- Carries both arms of a humanoid robot torso from one central mount.
- Datum: the middle of the bar. The mount grips 15 mm to each side in a slit bore of 20.1 mm. Two M4 screws cross it front to back, 8 mm either side of the datum.
- Each arm's socket, also a slit bore of 20.1 mm, starts 82 mm out and has its stop at 108 mm. Two M4 bolts cross it front to back at 88 and 99 mm.
- Two light clamp-on holders share the free lengths.
- Worst bending, in the vertical plane: 7.9 N m at the mount's edge.
- Torque: up to 5 N m from each arm, so 10 N m at the mount's screws.
- Dry, indoors. Ten a year.

The sockets fix the outside at 20 mm and the length at 216 mm, which leaves the material and the wall. Standard PVC pressure pipe with a 2.3 mm wall is light and needs only sawing and drilling.

Its section modulus is 509 mm³, so 7.9 N m gives 15.5 MPa, about a third of what PVC bears briefly. The screws decide more. At the mount, 10 N m over two screws and 17.7 mm between wall centres is 280 N a wall. On 4 × 2.3 mm that is 31 MPa, so I would not go thinner.

All six cross holes run front to back. Vertical bending therefore finds them at the neutral axis, where they cost little strength. They are 4.1 mm, close on the M4 screws, because play here would show as a swinging arm. A jig keeps them in one plane, so that both arms hang alike.

The part in CadQuery (millimetres):

```python
"""Shoulder bar."""

import cadquery as cq

M4_CLOSE = 4.1  # jig-drilled, where a bolt carries torque
PIPE_D, PIPE_WALL = 20, 2.3  # PN25 water pipe
BOLT_END = 9  # cross bolt from the end of its pipe
BAR_HALF = 108
BAR_BOLTS = (BAR_HALF - BOLT_END, 88)  # they pin the bar and draw the slit socket shut
TEE_PIN_X = 8


def pipe(length, holes, d):
    """PVC pipe along z from 0, with cross holes along y."""
    tube = cq.Workplane("XY").circle(PIPE_D / 2).circle(PIPE_D / 2 - PIPE_WALL).extrude(length)
    bores = (
        cq.Workplane("XZ")
        .pushPoints([(0, z) for z in holes])
        .circle(d / 2)
        .extrude(PIPE_D, both=True)
    )
    return tube.cut(bores)


result = pipe(2 * BAR_HALF, [BAR_HALF + way * x for way in (-1, 1) for x in (TEE_PIN_X, *BAR_BOLTS)], M4_CLOSE)
```
